We want the swivelling head of a sander's mitre gauge: a fence that pushes work past the abrasive by hand, at least 45 degrees each way, with a scale. It rests on the table and turns on an upright 6 mm pin, which is our datum. The pin's 10 mm head begins 3.2 mm above the table.

The pin stands on a bar whose top lies 0.2 mm below the table, 76.5 mm from the abrasive. A star knob with a 20 mm M6 stud, on an 18 × 1.6 mm washer, must screw at least 5 mm into the bar, 42 mm behind the pin.

A fixed pointer stands behind the head, 65 mm from the pin, and reaches in to 59 mm, 13.8 mm above the table. Some users screw a wooden facing to the fence. 3,000 heads a year, used in dust.

Fence, scale and clamping slot belong to one piece that only hands load, so it is moulded in ABS. It is hollow from below with 3 mm walls, to avoid sink marks. Only the half disc's roof differs, as the room under it has a level top: it is 4 mm thick under the scale, and 2 mm where the disc steps down at both ends.

The fence is 128 mm long at the table and 39 mm high. Its front corners lie √(64² + 12²) = 65 mm from the pin, and the abrasive is 76.5 mm away, so the fence can't touch it at any angle. Two notches in its top serve a wooden facing.

Behind the fence is a half disc of 64 mm radius and 13 mm height. It passes 1 mm inside the pointer's upright and 0.8 mm under its tip. That height also leaves the knob's stud just over 5 mm for the bar, after its washer.

The arc slot is 8 mm wide at 42 mm radius. Its ends stop the stud at 60 degrees each way. The rim has a tick every 5 degrees. The pointer reaches in to 59 mm, so it would hide a short tick of 4 mm, which ends at 60 mm. The short ticks are therefore 7 mm long and show 2 mm past the tip. The long ones, every 15 degrees, are 10 mm long and end 3 mm outside the knob's washer.

CAD program (CadQuery, mm):

```python
"""Mitre head. Its origin is the pivot, on the table; the fence looks toward +y."""

from math import acos, cos, degrees, radians, sin, tan
import cadquery as cq

SIDES = (-1, 1)
PLASTIC_DRAFT = 0.6
ROOT_R = 1
TICK_W = 0.8
TICK_STEP = 5
MITRE_SWING = 60
MITRE_R, MITRE_H, MITRE_SLOT_R, MITRE_SLOT, MITRE_TICKS = 64, 13, 42, 8, (7, 10)  # ticks: short, long
FENCE_TOP_L, FENCE_H, FENCE_Y, FENCE_NOTCH = 92, 39, (-6, 12), (34, 8, 11)  # notch: from the middle, wide, deep
MITRE_WALL, MITRE_WELL, SCALE_STEP = 3, 17, 2
PIN_D = 6


def polar(r, angle):
    return (r * cos(radians(angle)), r * sin(radians(angle)))


def outline(work, *corners):
    """A polygon through corners (x, y), or (x, y, radius) where one is rounded; the first is sharp."""
    points = [cq.Vector(*c[:2]) for c in corners]
    work = work.moveTo(*corners[0])
    for i in range(1, len(corners)):
        point = points[i]
        if len(corners[i]) == 2:
            work = work.lineTo(point.x, point.y)
            continue
        a, b = ((points[(i + k) % len(points)] - point).normalized() for k in SIDES)
        half, r = a.getAngle(b) / 2, corners[i][2]
        start, end = point + a * (r / tan(half)), point + b * (r / tan(half))
        middle = point + (a + b).normalized() * (r / sin(half) - r)
        work = work.lineTo(start.x, start.y).threePointArc((middle.x, middle.y), (end.x, end.y))
    return work.close()


def lean(depth, draft):
    """How far a drafted face leans over this depth."""
    return abs(depth) * tan(radians(draft))


def turned(*corners):
    """A round piece about z, from the corners (r, z) of its half section."""
    return outline(cq.Workplane("XZ"), *corners).revolve(360, (0, 0, 0), (0, 1, 0))


def drafted(lower, upper):
    """A solid with straight drafted sides between two outlines."""
    return cq.Workplane(obj=cq.Solid.makeLoft([lower.val(), upper.val()], True))


def facing(y):
    """Sketch plane (x, z) at y; it extrudes toward -y, behind the fence."""
    return cq.Workplane("XZ", origin=(0, y, 0))


def front(y):
    """All the room on the -y side of y."""
    return facing(y).rect(4 * MITRE_R, 4 * MITRE_R).extrude(2 * MITRE_R)


def fence(wall):
    """The mitre gauge's fence, with two notches for a wooden facing; with a wall, the room inside it."""
    (notch, width, depth), top = FENCE_NOTCH, FENCE_H - wall
    end, flank, slope = MITRE_R - wall, width / 2 + wall, lean(top, PLASTIC_DRAFT)
    half = [(end, 0), (end - 0.2, MITRE_H - SCALE_STEP - wall / 3, 2), (FENCE_TOP_L / 2 - wall / 2, top, 1.5), (notch + flank + 0.3, top, 0.8),
            (notch + flank, top - depth, flank - 0.5), (notch - flank, top - depth, flank - 0.5), (notch - flank - 0.3, top, 0.8)]
    back, face = FENCE_Y[0] + wall, FENCE_Y[1] - wall
    length = outline(facing(face), *[(s * x, *rest) for s in (1, -1) for x, *rest in half[::s]]).extrude(face - back)
    section = outline(cq.Workplane("YZ"), (back, 0), (face, 0), (face - slope, top, 0.8), (back + slope, top, 0.8))
    return length.intersect(section.extrude(MITRE_R, both=True))


wall, swing, band = MITRE_WALL, (-90 - MITRE_SWING, -90 + MITRE_SWING), MITRE_SWING + 9
dish = MITRE_SLOT_R - MITRE_SLOT / 2 - wall
boss, rim = MITRE_WELL + 2 * wall, MITRE_R - wall - 0.4
# the slot's ends stop a 6 mm stud at the ends of the swing
short = degrees((MITRE_SLOT - 6) / 2 / MITRE_SLOT_R) - 0.05
stops = (swing[0] + short, swing[1] - short)


def stud_slot(z, grow):
    """The outline of the arc slot at height z, grown all round."""
    inner, outer = (MITRE_SLOT_R + s * (MITRE_SLOT / 2 + grow) for s in SIDES)
    return (
        cq.Workplane("XY", origin=(0, 0, z))
        .moveTo(*polar(inner, stops[0]))
        .threePointArc(polar(inner, -90), polar(inner, stops[1]))
        .tangentArcPoint(polar(outer, stops[1]), relative=False)
        .tangentArcPoint(polar(outer, stops[0]), relative=False)
        .tangentArcPoint(polar(inner, stops[0]), relative=False)
        .close()
    )


def scale_room(z, inset):
    """The outline of the room under the scale, round the slot's wall, at height z."""
    inner, outer, side = dish + wall + inset, rim - inset, MITRE_SLOT / 2 + wall
    # centre of the rounded corner between the inner arc and the slot's wall
    r, reach = dish + wall + ROOT_R, side + ROOT_R
    angle = stops[0] - degrees(acos((MITRE_SLOT_R**2 + r**2 - reach**2) / (2 * MITRE_SLOT_R * r)))
    (cx, cy), (sx, sy) = polar(r, angle), polar(MITRE_SLOT_R, stops[0])
    k = (side + inset) / reach
    left = [(sx + (cx - sx) * k, sy + (cy - sy) * k), polar(MITRE_SLOT_R + side + inset, stops[0])]
    right = [(-x, y) for x, y in [polar(inner, angle), *left]][::-1]
    work = (
        cq.Workplane("XY", origin=(0, 0, z))
        .moveTo(-inner, 0)
        .threePointArc(polar(inner, (angle - 180) / 2), polar(inner, angle))
    )
    for point in [*left, *right, (inner, 0)]:
        work = work.tangentArcPoint(point, relative=False)
    return work.lineTo(outer, 0).threePointArc((0, -outer), (-outer, 0)).close()


head = turned((0, 0), (MITRE_R, 0), (MITRE_R - 0.2, MITRE_H, 0.8), (dish + 0.2, MITRE_H, 0.8), (dish, wall, 1.5), (0, wall))
head = head.intersect(front(FENCE_Y[0] + 1))
for s in SIDES:
    x = s * (MITRE_R + 6)
    end = cq.Workplane("XY", origin=(0, 0, MITRE_H)).polyline([(0, 0), (x, 0), (x, -abs(x) * tan(radians(90 - band)))]).close()
    head = head.cut(end.extrude(-SCALE_STEP))
post = cq.Workplane(obj=cq.Solid.makeCone(boss / 2 + lean(FENCE_H, PLASTIC_DRAFT), boss / 2, FENCE_H))
head = head.union(fence(0)).union(post.intersect(front(0)))

# cored from below
depth = MITRE_H - SCALE_STEP / 2 - wall
room = drafted(scale_room(0, 0), scale_room(depth, lean(depth, 1))).faces(">Z").edges("not %LINE").fillet(0.6)
post = cq.Workplane(obj=cq.Solid.makeCone((boss - 1) / 2, (boss - 1) / 2 + lean(FENCE_H, PLASTIC_DRAFT), FENCE_H))
head = head.cut(fence(wall).union(room).cut(post))
head = head.cut(
    turned((0, 0), (PIN_D / 2 + 0.1, 0), (PIN_D / 2 + 0.1, wall), (MITRE_WELL / 2 - 0.5, wall, 1), (MITRE_WELL / 2, FENCE_H), (0, FENCE_H))
)
head = head.cut(drafted(stud_slot(0, 0), stud_slot(MITRE_H, lean(MITRE_H, 1))))

# a tick every 5 degrees
ticks = cq.Workplane("XY", origin=(0, 0, MITRE_H))
for angle in range(swing[0], swing[1] + 1, TICK_STEP):
    ticks = ticks.polarArray(MITRE_R, angle, 360, 1).rect(2 * MITRE_TICKS[angle % (3 * TICK_STEP) == 0], TICK_W)
head = head.cut(ticks.extrude(-0.4))

result = head
```
